- The magnet body of a spring-closed holding brake inside a servo motor. It houses coil and springs, and pulls the armature back when 24 V comes on.
- Datum: its seat on the motor's rear bracket. A hub of 70.9 mm diameter stands 10 mm up from the seat to centre it.
- Three M6 screws on a 66 mm radius, 120° apart, pass through into the bracket. Spacers 10 mm across stand round them on the part's front face and must not tip.
- Coil: ring of 94.6 to 119.4 mm diameter, 17.5 mm high. Its two wires leave sideways, midway between two springs.
- Six springs, 9.4 mm across, on a 67 mm radius, 60° apart and 30° from the screws. Each needs a length of 17.7 mm with the armature 0.2 mm away.
- Flux when the armature pulls in: about 2.3 mWb.
- Room: 156 mm across. Up to 120 °C.
- 6,000 a year.

The flux has to run round the coil through plain iron, so this is low-carbon steel, S235. A ring of thick tube saves boring out the middle. It is turned to 148 mm outside, 71 mm bore and 25 mm height.

The coil's groove runs from 47 to 60 mm radius and is 19 mm deep, which leaves 1.5 mm over the coil for potting. Behind it 6 mm of steel remains. At 47 mm radius that is 2π × 47 × 6 = 1,770 mm², so 2.3 mWb makes 1.3 T, still below saturation.

The springs sit in the outer pole, in six pockets of 10 mm, 17.5 mm deep. With the 0.2 mm gap that gives their 17.7 mm. The pole is 14 mm wide and keeps 2 mm of steel on either side of a pocket.

Each screw hole has a counterbore, 10.1 mm wide and 3 mm deep, that holds its spacer upright. A 5 mm hole through the rim lets the wires out.

CAD program (build123d, mm):

```python
"""Brake yoke."""

import math
from build123d import *

REAR_HUB_D = 71
BRAKE_D = 148
YOKE_T = 25
COIL_R = (47, 60)
COIL_DEPTH = 19
BRAKE_SCREW_R = 66
BRAKE_SCREW_ANGLE = 30
SPACER_SEAT = 10.1
SPACER_SUNK = 3
SPRINGS, SPRING_R, POCKET_D, POCKET_DEPTH = 6, 67, 10, 17.5
LEAD_HOLE = 5
LEAD_HOLE_Z = 17
CLEAR = {2.5: 2.9, 3: 3.4, 4: 4.5, 6: 6.6}


def polar(radius, angle):
    return radius * math.cos(math.radians(angle)), radius * math.sin(math.radians(angle))


def circle_of(radius, count, start=0):
    return [polar(radius, start + k * 360 / count) for k in range(count)]


BRAKE_HOLES = circle_of(BRAKE_SCREW_R, 3, BRAKE_SCREW_ANGLE)
SPRING_HOLES = circle_of(SPRING_R, SPRINGS)


def outline(points, plane=Plane.XZ):
    """A closed sketch through (x, y) or (x, y, corner radius); by default half a section, to revolve."""
    with BuildSketch(plane) as sketch:
        corners = [p[:2] for p in points]
        area = sum(a[0] * b[1] - a[1] * b[0] for a, b in zip(corners, corners[1:] + corners[:1]))
        Polygon(*(corners if area > 0 else corners[::-1]), align=None)
        for x, y, *radius in points:
            if radius:
                fillet(sketch.vertices().sort_by_distance((x, y, 0))[0], radius[0])
    return sketch.sketch


def ring(outer, inner, plane=Plane.XY):
    with BuildSketch(plane) as sketch:
        Circle(outer / 2)
        Circle(inner / 2, mode=Mode.SUBTRACT)
    return sketch.sketch


YOKE_OUTSIDE = [(BRAKE_D / 2 - 0.5, YOKE_T), (BRAKE_D / 2, YOKE_T - 0.5), (BRAKE_D / 2, 0.5), (BRAKE_D / 2 - 0.5, 0)]
YOKE_BORE = [(REAR_HUB_D / 2 + 0.5, YOKE_T), (REAR_HUB_D / 2, YOKE_T - 0.5), (REAR_HUB_D / 2, 0.5), (REAR_HUB_D / 2 + 0.5, 0)]

with BuildPart() as yoke:
    revolve(outline([*YOKE_OUTSIDE, *YOKE_BORE[::-1]]), Axis.Z)
    extrude(ring(2 * COIL_R[1], 2 * COIL_R[0], Plane.XY.offset(YOKE_T)), amount=-COIL_DEPTH, mode=Mode.SUBTRACT)
    with Locations(*[(x, y, YOKE_T) for x, y in SPRING_HOLES]):
        Hole(POCKET_D / 2, POCKET_DEPTH)
    with Locations(*[(x, y, YOKE_T) for x, y in BRAKE_HOLES]):
        CounterBoreHole(CLEAR[6] / 2, SPACER_SEAT / 2, SPACER_SUNK)
    with Locations(Plane(origin=(0, BRAKE_D / 2, LEAD_HOLE_Z), z_dir=(0, 1, 0))):
        Hole(LEAD_HOLE / 2, BRAKE_D / 2 - COIL_R[1] + 2)

result = yoke.part
```
